- Braces an upright that carries loaded trays behind it, and brings their pull into a robot's floor frame.
- Datum: the upright's centre line, at the top of a 3 mm steel plate. Distances run back and up.
- Upright: 40 mm deep steel tube; the rib lies against its side.
- Front cross tube: 20 × 20 mm, centred 65.2 back, on the plate; it runs through the rib's place.
- Rear cross tube: the same size, its front face 355.2 back.
- Above: a plastic deck, 40 up from about 170 back onward.
- Load on each rib: 64 Nm at the upright, 45 Nm at 117 back, falling to nothing at the rear tube.
- Indoors, hidden.
- 1000 a year.

The bending is greatest at the upright and fades toward the rear, and the rib's height follows it. It stands 154 mm high against the upright, slopes down to 34 mm by about 147 mm back, and ends 20 mm high, level with the rear cross tube that it butts against. The 34 mm also keeps it 6 mm under the deck.

A plate on edge, cut by laser from 4 mm S235, does this with no bends and welds to the rest of the frame. The low part is the weakest: at most 45 Nm over 4 × 34² / 6 = 771 mm³ is 58 MPa, without counting the floor plate.

The front cross tube passes through a notch 20.2 mm wide and high, where the rib is still tall enough to spare it. Rounded knees of 60 mm radius avoid a sharp change of height.

The part in CadQuery (millimetres):

```python
"""Rib. From the side: x runs back along the robot, y up. The upright's centre line lies at x = -187.2, the steel plate's top at y = 286."""

import cadquery as cq

WALL = 3  # formed ABS shells
POST_YS = (-122, 178)
BODY_Z, BACK_Y = 283, -158
UPPER_T = 3
UPPER_Z = BODY_Z + UPPER_T
TUBE_D = 40
PAD_T = 6
PAD_Y = BACK_Y - WALL - 0.2
TUBE_Y = PAD_Y - PAD_T - TUBE_D / 2
CROSS_W = 20
RIB_T, RIB_Z, RIB_HEEL, RIB_KNEE_Y = 4, 320, (-163, 440), -70

toe, tail, notch = TUBE_Y - 10, POST_YS[1] - CROSS_W / 2, CROSS_W + 0.2

rib = (
    cq.Workplane("XY")
    .polyline([
        (toe, UPPER_Z),
        (tail, UPPER_Z),
        (tail, UPPER_Z + CROSS_W),
        (tail - 60, RIB_Z),
        (RIB_KNEE_Y, RIB_Z),
        RIB_HEEL,
        (toe, RIB_HEEL[1]),
    ])
    .close()
    .extrude(RIB_T)
)
rib = rib.edges("|Z").edges(">>Y[-2]").fillet(60)  # both corners at RIB_Z
rib = rib.edges("|Z").edges(">Y").fillet(8)  # heel and toe, at the top

post_notch = (
    cq.Workplane("XY")
    .center(POST_YS[0], UPPER_Z)
    .rect(notch, 2 * notch)
    .extrude(RIB_T)
    .edges("|Z")
    .fillet(2)
)

result = rib.cut(post_notch)
```
